Design the strip that closes the wall between a lantern's doorway and its roof.

- Heights are from the ground. The doorway must be open up to at least 280 mm; the shut door covers it up to 293 mm.
- Two corner posts stand either side, 158 mm apart over their outer faces, each 16 mm wide. The rail lies against their inner sides.
- The roof's underside slopes up inward at 53 degrees and crosses the plane of the rail's outer face at 312 mm. Roof and rail are joined.
- A hand with a candle passes under the rail.
- Load: up to 23 N of upward pull from the roof when the lantern is lifted.
- Metal here can reach 100 °C.
- 1,000 a year.

The rail ties roof to posts and has a wrist passing beneath it. A strip of 0.6 mm DC01 steel does both jobs with one fold and one hem.

At 142 mm long it laps each post by 8 mm for spot welds. Its lower edge is at 286 mm, so the shut door overlaps it by 7 mm. That edge is hemmed inward with a leg 6 mm high, because a bare laser-cut edge would scrape the hand.

About 26 mm higher the strip is bent 37 degrees out of the vertical, which lays its 9 mm flange flat under the 53 degree roof. A flat lap can be spot welded; an upright edge meeting the slope could only be tacked.

The strip is laser cut, hemmed and then folded on the press brake.

The part in OpenSCAD (millimetres):

```openscad
// Door rail. The top rail over the doorway, hemmed along its lower edge.

$fn = 96;

T = 0.61;                               // sheet thickness
R = 0.8;                                // inside bend radius
POST_T = 1.21;
DEPTH = 158;
POST_FACE = 16;
RAIL_Z = 286;
LAP = 8;                                // of the rail inside each post
HEM = 6;                                // the hem's leg
HEM_H = 1.5 * T;                        // the height of its turn
RAIL_FLANGE = 9;
WALL_Y = DEPTH / 2 - POST_T;
END_WALL = DEPTH - 2 * (POST_FACE - LAP);
EAVE_Z = 303;
OVERHANG = 5.5;
SLOPE = 53;
ROOF_D = DEPTH + 2 * OVERHANG;
SIN = sin(SLOPE);
COS = cos(SLOPE);

// Height at y of a plane that lies so far above the underside of the roof's long face.
// The end face, over the doorway, has the same slope and overhang, so the height holds for this rail too.
function roof_z(y, above) = EAVE_Z + ((ROOF_D / 2 - y) * SIN + above) / COS;

// Points along an arc, both ends included.
function arc(centre, r, from, to) =
    let (n = ceil($fn * abs(to - from) / 360))
    [for (i = [0 : n])
        let (a = from + (to - from) * i / n)
        centre + r * [cos(a), sin(a)]];

// The rail with its flange along the roof and the hem along its lower edge, at z = 0.
module make_top_rail(length) {
    fold = roof_z(WALL_Y - T / 2, -T / 2) - RAIL_Z;
    bend = [T + R, fold - (R + T / 2) * tan((90 - SLOPE) / 2)];    // centre of the bend
    turn = [1.5 * T, HEM_H];                                     // centre of the hem's turn
    tip = [T / 2 + RAIL_FLANGE * COS, fold + RAIL_FLANGE * SIN];

    rotate([90, 0, 90])
        linear_extrude(height = length, center = true)
            polygon(concat(
                [[2 * T, HEM]],
                arc(turn, T / 2, 0, -180),
                arc(bend, R, 180, 90 + SLOPE),
                [tip + T / 2 * [SIN, -COS], tip + T / 2 * [-SIN, COS]],
                arc(bend, R + T, 90 + SLOPE, 180),
                arc(turn, 1.5 * T, 180, 360),
                [[3 * T, HEM]]
            ));
}

make_top_rail(END_WALL);
```
